The header above a freezer's door is a folded 0.91 mm steel channel, open at the back and at both ends. We need the piece that closes an end and ties the header to the cabinet's machine deck.

Outside, the channel is 356 mm high and 92 mm deep. Its front edges, top and bottom, are cut back by a slope 52 mm high and 21 mm deep; the section is symmetrical top to bottom. M4 screws come from the deck through 4.8 mm holes, 10 mm in from the header's end and 58 mm from its top and bottom, in flanges that stand 1 mm behind the open back.

At the right-hand end a hinge plate rises 10.7 mm above the header's lower edge, and comes within 2 mm of the outside end. The channel's flat underside is cut away for the last 78 mm there, to let it in. The header is painted as one piece and hangs by these ends alone. 6,000 a year.

The end has to fill the channel closely enough to be welded, so its outline follows the inside of the folded sheet with 0.05 mm to spare, and its front corners are rounded to match the bends. It is the same 0.91 mm steel, laser-cut, welded in and coated with the header.

A 22 mm flange turns inwards along the open back. It carries two 6.2 mm holes for M4 rivet nuts, since 0.91 mm sheet is too thin to tap for screws that hold the whole header.

The flange stops 12 mm short of top and bottom. At the lower right that clears the 10.7 mm hinge plate by 1.3 mm; the plain web beside it is thin enough to pass the hinge's edge. Small notches free the bend's two ends. As outline and holes are symmetrical top to bottom, the piece turned over fits the other end.

CAD program (CadQuery, mm):

```python
"""Header end, right-hand: x = 0 is its outside face, y = 0 the header's open back, z = 0 half-way up the header."""

import cadquery as cq

T = 0.91
NUT_HOLE = 6.2
H = 1996
FLANGE = 22
HEAD_W, HEAD_D, HEAD_BOTTOM, SLOPE_H, SLOPE_D = 704, 92, 1640, 52, 21
HEAD_H = H - HEAD_BOTTOM


def both(size):
    return -size, size


def header_profile():
    z, front = HEAD_H / 2 - T / 2, T / 2 - HEAD_D
    half = [(front, z - SLOPE_H), (front + SLOPE_D, z), (0, z)]
    return [(y, -z) for y, z in reversed(half)] + half


end = (
    cq.Workplane("YZ")
    .polyline(header_profile())
    .close()
    .offset2D(-T / 2 - 0.05, "intersection")
    .extrude(-T)
    .edges("|X")
    .edges("not >Y")
    .fillet(T)
    .cut(cq.Workplane("XY").box(4 * T, 4 * T, 2 * HEAD_H))
)

flange = (
    cq.Workplane("XY")
    .moveTo(0, -20)
    .lineTo(0, -2 * T)
    .tangentArcPoint((-2 * T, 0), relative=False)
    .lineTo(-FLANGE, 0)
    .lineTo(-FLANGE, -T)
    .lineTo(-2 * T, -T)
    .tangentArcPoint((-T, -2 * T), relative=False)
    .lineTo(-T, -20)
    .close()
    .extrude(HEAD_H / 2 - 12, both=True)
)

screw_holes = (
    cq.Workplane("XZ")
    .pushPoints([(342 - HEAD_W / 2, z) for z in both(HEAD_H / 2 - 58)])
    .circle(NUT_HOLE / 2)
    .extrude(2 * T, both=True)
)

result = end.union(flange).cut(screw_holes)
```
